This is the larger, rear lid of a flat belt case on a mower's side; it keeps hands and grass out and lets warm air escape near its front top corner. Seen from the side with the crankshaft as datum, the case's wall follows a taut line round three circles: radius 114 at 120 mm behind and 3 below, radius 70.5 at 155 ahead and 69 below, radius 114 at 487 ahead and 32 above. A front lid meets this one along a line that drops 375 mm ahead of the datum to 64 above it, slants to 345 ahead and 50 above, then drops straight. M8 posts stand at 323 ahead and 36 above, 105 behind and level, and 173 behind and 72 above. A clutch nose sticks out at the datum under a round cup, 140 mm outside and 136 inside, which this lid carries. 300 a year.

A lid that only closes a case can stay flat. I laser-cut it from 2 mm DC01, with no bends, so it screws flat onto the posts.

Its outline follows the outside of the case's wall. Along the joint it stops 0.5 mm short of the dividing line, so two lids cut this way do not bind after coating.

Three 9 mm holes take the M8 screws into the posts. Round the crankshaft a 136 mm opening matches the inside of the cup, which is welded on from outside. The clutch nose can then stand through the lid while the rest of the case stays shallow.

Two upright slots, 40 × 7 mm, sit near the front top corner to let warm air out. They are narrow enough to keep fingers from the belt.

The part in CadQuery (millimetres):

```python
"""Case face.

y points to the mower's rear and z up. The origin lies 785 ahead of the crankshaft's axis and 348 below it; the lid's inner face is x = 0, its outer face x = -2.
"""

from math import atan2, cos, dist, pi, sin, sqrt
import cadquery as cq

Z = cq.Vector(0, 0, 1)
CLEAR = {3: 3.2, 4: 4.5, 5: 5.5, 6: 6.6, 8: 9, 10: 11, 12: 13.5, 16: 17.5}
CRANK = (785, 348)
SKIN_T = 2
COIL_TAB = 105
IDLER_D = 125
MAIN_IDLER = (630, 303)
IDLER_TRAVEL = (-24, 43)  # from 19 under the belt's length to 46 over it, or more: its tolerance of 16 each way, and 2 % for tension and stretch
MAIN_IDLER_END = (MAIN_IDLER[0], MAIN_IDLER[1] + IDLER_TRAVEL[0])
IDLER_BELLY = IDLER_D / 2 + 8
CASE = [(298, 380, 114), (*MAIN_IDLER_END, IDLER_BELLY), (905, 345, 114)]
CASE_BOLTS, CASE_SCREWS = [(418, 377), (462, 384)], [(203, 378), (CRANK[0] + COIL_TAB, CRANK[1]), (958, 420)]  # a post stands on each
CASE_POSTS = [*CASE_BOLTS, *CASE_SCREWS]
CASE_SEAM, CASE_VENTS = [(410, 520), (410, 412), (440, 398), (440, 170)], [(y, 440) for y in (398, 426, 458)]
CASE_BOSS_D = 140
SEAM = 0.5


def beside(path, gap):
    """The path, moved to its left by gap."""
    ways = [(cq.Vector(*b) - cq.Vector(*a)).normalized() for a, b in zip(path, path[1:])]
    lefts = [Z.cross(way) for way in (ways[0], *ways, ways[-1])]
    return [(cq.Vector(*p) + (a + b) * (gap / (1 + a.dot(b)))).toTuple()[:2] for p, a, b in zip(path, lefts, lefts[1:])]


def wraps(circles):
    """For a band that runs anticlockwise round circles (u, v, r): the angles at which it meets and leaves each."""
    leaves = []
    for a, b in zip(circles, [*circles[1:], circles[0]]):
        lean = (a[2] - b[2]) / dist(a[:2], b[:2])
        leaves.append(atan2(b[1] - a[1], b[0] - a[0]) - atan2(sqrt(1 - lean * lean), lean))
    return [(leaves[k - 1], leaves[k - 1] + (leaves[k] - leaves[k - 1]) % (2 * pi)) for k in range(len(circles))]


def band(circles):
    """The closed line of that band."""
    line = cq.Workplane("YZ")
    for k, ((u, v, r), (meets, leaves)) in enumerate(zip(circles, wraps(circles))):
        start, middle, end = [(u + r * cos(a), v + r * sin(a)) for a in (meets, (meets + leaves) / 2, leaves)]
        line = line.lineTo(*start) if k else line.moveTo(*start)
        line = line.threePointArc(middle, end)
    return line.close()


# the flat lid behind the seam
seam = beside(CASE_SEAM, SEAM)
behind = cq.Workplane("YZ").polyline([*seam, *((y + 700, z) for y, z in (seam[-1], seam[0]))]).close().extrude(-SKIN_T)

plate = (
    band(CASE)
    .extrude(-SKIN_T)
    .intersect(behind)
    .cut(cq.Workplane("YZ").pushPoints(CASE_POSTS).circle(CLEAR[8] / 2).extrude(-SKIN_T))
    .cut(cq.Workplane("YZ").pushPoints(CASE_VENTS).slot2D(40, 7, 90).extrude(-SKIN_T))
    .cut(cq.Workplane("YZ").pushPoints([CRANK]).circle(CASE_BOSS_D / 2 - SKIN_T).extrude(-SKIN_T))
)

result = plate
```
